- One of two posts, 90 mm apart, that carry two cantilevered trays and a screen on a robot.
- Datum: centre of the lower end, on an 8 mm deck plate; trays are toward the back.
- Deck: one M6 × 20 screw from below, on the axis.
- Foot channel on the inner side: M8 cross bolts 26 and 51 mm up.
- Tray arms on the back face, 40 mm behind the front face: M6 screws from the front, 270, 282, 486 and 498 mm up.
- Rear cover, from behind: M5 threads at 172 and 422 mm.
- Screen bracket, from the front: M5 threads at 532 and 564 mm.
- Load: each arm brings 100 N, 191 mm behind the back face, shared by both posts. Trays should not visibly sag.
- 4,000 a year.

All joints lie along one straight line, which suits a sawn extrusion, drilled and tapped afterwards. The section is 20 × 40 mm, deep in the direction of the load, and 577 mm long.

Each post sees 100 N × 211 mm = 21 N·m. At the lowest tray screw, where a 6.6 mm hole leaves 61,700 mm⁴, that is 7 MPa. Sag matters more: the full section's 88,200 mm⁴ holds the post's own lean at the upper tray to about 0.07°.

Metal sits where joints need it. The front and back walls are 7 mm thick, for eight turns of M5 thread. A 12 mm web in the middle lets the M8 bolts clamp on solid metal and holds the M6 thread in the lower end, whose screw draws the post square on to the deck. The side walls are 3 mm.

CAD program (FreeCAD, mm):

```python
"""Upright."""

import math
import FreeCAD as App
import Part
from FreeCAD import Vector

CLEAR = {3: 3.4, 3.5: 3.9, 4: 4.5, 5: 5.5, 6: 6.6, 8: 9}  # ISO 273 clearance holes
CORE = {3: 2.5, 4: 3.3, 5: 4.2, 6: 5}  # tap drills
TRAY_Z = 349
TRAY_PITCH = 216
TRAY_RIB = 8
ROOT_ROWS = (7, 19)
DECK_PLATE_Z = 260
DECK_PLATE_T = 8
DECK_PLATE_TOP = DECK_PLATE_Z + DECK_PLATE_T
END_TAP = 15
END_DRILL = 18
UPRIGHT_W = 20
UPRIGHT_D = 40
UPRIGHT_SIDE = 3
UPRIGHT_END = 7
UPRIGHT_TOP = 845
UPRIGHT_WEB = 12  # the foot's bolts clamp through it, and a screw in its end draws the upright square on to the deck plate
FOOT_BOLT_Z, COVER_SCREW_Z, NECK_SCREW_Z = (294, 319), (440, 690), (800, 832)


def tan(angle):
    return math.tan(math.radians(angle))


TRAY_LEVELS = [TRAY_Z + k * TRAY_PITCH for k in range(3)]
BRACKET_LEVELS = [z - TRAY_RIB for z in TRAY_LEVELS[1:]]  # a little low, under the trays' deep ribs
BRACKET_BOLTS = [z - row for z in BRACKET_LEVELS for row in ROOT_ROWS]


def rounded_bar(width, depth, height, radius, y=0):
    """A bar up from z = 0, centred on (0, y), with rounded upright edges."""
    bar = Part.makeBox(width, depth, height, Vector(-width / 2, y - depth / 2, 0))
    return bar.makeFillet(radius, [e for e in bar.Edges if abs(e.Length - height) < 1e-6])


def holes(d, length, starts, direction):
    """Round holes of one diameter, from their start points."""
    return [Part.makeCylinder(d / 2, length, start, direction) for start in starts]


def upright_section(height):
    section = rounded_bar(UPRIGHT_W, UPRIGHT_D, height, 1)
    void = (UPRIGHT_D - UPRIGHT_WEB) / 2 - UPRIGHT_END
    for side in (-1, 1):
        y = side * (UPRIGHT_WEB + void) / 2
        section = section.cut(rounded_bar(UPRIGHT_W - 2 * UPRIGHT_SIDE, void, height, 1.5, y))
    return section


def tapped(size, depth, drilled):
    """A blind tapped hole, down from z = 0."""
    core = CORE[size] / 2
    down = Vector(0, 0, -1)
    thread = Part.makeCylinder(size / 2, depth, Vector(0, 0, 0), down)
    drill = Part.makeCylinder(core, drilled, Vector(0, 0, 0), down)
    point = Part.makeCone(core, 0, core / tan(70), Vector(0, 0, -drilled), down)
    return thread.multiFuse([drill, point]).removeSplitter()


heights = lambda zs: [z - DECK_PLATE_TOP for z in zs]
upright = upright_section(UPRIGHT_TOP - DECK_PLATE_TOP)

cuts = holes(CLEAR[8], 2 * UPRIGHT_W, [Vector(-UPRIGHT_W, 0, z) for z in heights(FOOT_BOLT_Z)], Vector(1, 0, 0))
cuts += holes(CLEAR[6], 2 * UPRIGHT_D, [Vector(0, -UPRIGHT_D, z) for z in heights(BRACKET_BOLTS)], Vector(0, 1, 0))
for side, zs in ((-1, NECK_SCREW_Z), (1, COVER_SCREW_Z)):
    cuts += holes(5, UPRIGHT_END, [Vector(0, side * UPRIGHT_D / 2, z) for z in heights(zs)], Vector(0, -side, 0))  # M5
cuts.append(tapped(6, END_TAP, END_DRILL).rotated(Vector(0, 0, 0), Vector(1, 0, 0), 180))

for tool in cuts:
    upright = upright.cut(tool)

result = upright.removeSplitter()
Part.show(result)
```
